Two 20 x 47 x 14 mm ball bearings carry each wheel shaft of a patrol robot, and something must keep their outer rings 14 mm apart. They sit in an aluminium housing with a 47 mm bore, behind a lip seal. The inner ring and a 26 mm sleeve turn inside, and the outer rings may be touched only outside a diameter of 41 mm. The part stands still and passes the wheel's side force, about 180 N and three times that in shocks. With four wheels a robot, 240 are needed a year.

This is a plain ring that is put between the bearings on the shaft, before the housing slides over them all. The outside is 46.8 mm, so it passes into the bore without scraping the bearing seat. The 41 mm bore keeps it off the inner rings and leaves 7.5 mm to the turning sleeve.

The load is small. The chamfered end faces keep about 260 mm², so a 540 N shock gives 2 MPa, and 6061 is ample. It needs no plating behind the seal. I turn it from tube, since a solid bar would mostly become chips. What matters is the 14 mm length and parallel faces, because an uneven spacer would tilt the bearings; so it is faced to length after parting off. Chamfers of 0.5 mm on all edges help it enter the bore.

CAD program (CadQuery, mm):

```python
"""Outer spacer."""

import cadquery as cq

HOUSING_BORE = 41
WHEEL_BEARING, WHEEL_BEARING_ZS = (20, 47, 14), (20, 48)  # 6204
LEAD_IN = 0.5

SPACER_L = WHEEL_BEARING_ZS[1] - WHEEL_BEARING_ZS[0] - WHEEL_BEARING[2]

spacer = (
    cq.Workplane("XY")
    .circle((WHEEL_BEARING[1] - 0.2) / 2)
    .circle(HOUSING_BORE / 2)
    .extrude(SPACER_L)
    .edges("%CIRCLE")
    .chamfer(LEAD_IN)
)

result = spacer
```
